The face of a drone's tilting camera head has to carry all its optics in line. It closes a housing 17.2 mm wide and 18.6 mm high whose front edge lies 11 mm ahead of the pivot, with 1.1 mm walls above and below. It holds an 8 x 8 x 3.6 mm camera module with a 4 mm lens that stands 0.8 mm proud, an 8 mm round window 0.5 mm thick in front of that lens, and a decorative ring 14.9 mm across, 0.85 mm wide and 0.5 mm thick. When the camera looks down, the ground is 25 mm below the pivot; 200,000 sets a year are built.

Camera module, window and ring sit in one moulding, so their alignment comes from the mould and not from the assembler. It is black ABS, which takes glue and keeps stray light down.

From the back, four ribs make an 8.1 mm pocket for the module, 0.05 mm clear on each side. The lens pokes into a 4.2 mm hole. A 1.1 mm thick land round that hole separates module and window, so the proud lens stays 0.3 mm behind the window.

From the front, the window drops into an 8.1 mm recess and the ring into its own groove, flush with the face. Six small steps lead from the ring down to the window.

A round barrel of 17 mm carries the face to 15.3 mm ahead of the pivot, about 10 mm off the ground when it looks down. Behind it a brow follows the housing's outline with chamfered corners. Four tabs set its height inside the housing for gluing. Sideways they leave about 1 mm of play, so the gluing jig must line up its flanks with the housing's. The hollow back keeps the barrel's wall near 1.1 mm, but the floor under the ring and the steps is 1.6 to 2.1 mm thick. ABS can be moulded so, though that floor cools last and the steps may sink slightly.

CAD program (FreeCAD, mm):

```python
"""Camera bezel."""

import math
import FreeCAD as App
import Part
from FreeCAD import Vector

SMALL_WALL = 1.1  # walls of the camera head
DRAFT = 0.7
GAP = 0.1  # across the camera module's pocket, and all round its lens
SHEET_T = 0.5
HEAD_X = 8.6
HEAD_R = 9.3
HEAD_BEVEL = 2
HEAD_FRONT = 11
BARREL_R, FACE_Y, BROW_Y = 8.5, 15.3, 13
BRIGHT_R, BRIGHT_W, LENS_R, LENS_Y, STEPS = 7.45, 0.85, 4, 14, 6
CAMERA_W = 8
CAMERA_LENS_D = 4


def block(x, y, z):
    """A block between two values on each axis."""
    return Part.makeBox(abs(x[1] - x[0]), abs(y[1] - y[0]), abs(z[1] - z[0]), Vector(min(x), min(y), min(z)))


def turned(profile):
    """A solid of revolution about z through (radius, z) points."""
    points = [Vector(r, 0, z) for r, z in profile]
    face = Part.Face(Part.makePolygon(points + points[:1]))
    return face.revolve(Vector(0, 0, 0), Vector(0, 0, 1), 360)


def head_outline(z, inset=0):
    """The head's bevelled rectangle at height z, with every side moved in by inset."""
    x, y = HEAD_X - inset, HEAD_R - inset
    c = HEAD_BEVEL + 0.1 - inset * (2 - math.sqrt(2))
    points = [(x, y - c), (x - c, y), (c - x, y), (-x, y - c), (-x, c - y), (c - x, -y), (x - c, -y), (x, c - y)]
    points = [Vector(px, py, z) for px, py in points]
    return Part.makePolygon(points + points[:1])


def make_camera_bezel():
    """The head's face: brow, barrel, the groove of the bright ring and the steps down to the lens. z points forward."""
    groove_in, groove_out, groove_floor = BRIGHT_R - BRIGHT_W - 0.05, BRIGHT_R + 0.05, FACE_Y - SHEET_T
    tread, riser = (groove_in - LENS_R - 0.05) / STEPS, (FACE_Y - LENS_Y - SHEET_T - 0.1) / STEPS
    steps = [(groove_in - (k + j) * tread, FACE_Y - 0.1 - k * riser) for k in range(STEPS) for j in (0, 1)]
    back = LENS_Y - SMALL_WALL
    inset = (BROW_Y - HEAD_FRONT) * math.tan(math.radians(DRAFT))
    bezel = Part.makeLoft([head_outline(HEAD_FRONT), head_outline(BROW_Y, inset)], True, True)
    bezel = bezel.cut(turned([(BARREL_R - 0.1, BROW_Y), (12, HEAD_FRONT + 0.6), (12, BROW_Y)]))
    bezel = bezel.fuse(turned([(0, BROW_Y - 1), (BARREL_R + 0.05, BROW_Y - 1), (BARREL_R, FACE_Y - 0.2), (BARREL_R - 0.2, FACE_Y), (groove_out, FACE_Y), (groove_out, groove_floor),
                               (groove_in, groove_floor), *steps, (LENS_R + 0.05, LENS_Y), (0, LENS_Y)])).removeSplitter()
    bezel = bezel.cut(turned([(0, HEAD_FRONT), (HEAD_X - SMALL_WALL, HEAD_FRONT), (BARREL_R - 1.1, back + 0.3), (LENS_R + 1.9, back + 0.3), (LENS_R + 1.5, back),
                              (CAMERA_LENS_D / 2 + GAP, back), (CAMERA_LENS_D / 2 + GAP, FACE_Y), (0, FACE_Y)]))
    # pocket of the camera module
    side = CAMERA_W / 2 + GAP / 2
    wall = block((side, side + SMALL_WALL), (-2, 2), (back, back - 2))
    added = [wall.rotated(Vector(0, 0, 0), Vector(0, 0, 1), angle) for angle in (0, 90, 180, 270)]
    inner = HEAD_R - SMALL_WALL - 0.2
    # locating tabs
    tab = block((-0.9, 0.9), (-SMALL_WALL / 2, SMALL_WALL / 2), (HEAD_FRONT, HEAD_FRONT - 1.3))
    for x in (-9.4 / 2, 9.4 / 2):
        for y in (-inner + SMALL_WALL / 2, inner - SMALL_WALL / 2):
            added.append(tab.translated(Vector(x, y, 0)))
    return bezel.multiFuse(added).removeSplitter()


result = make_camera_bezel()
Part.show(result)
```
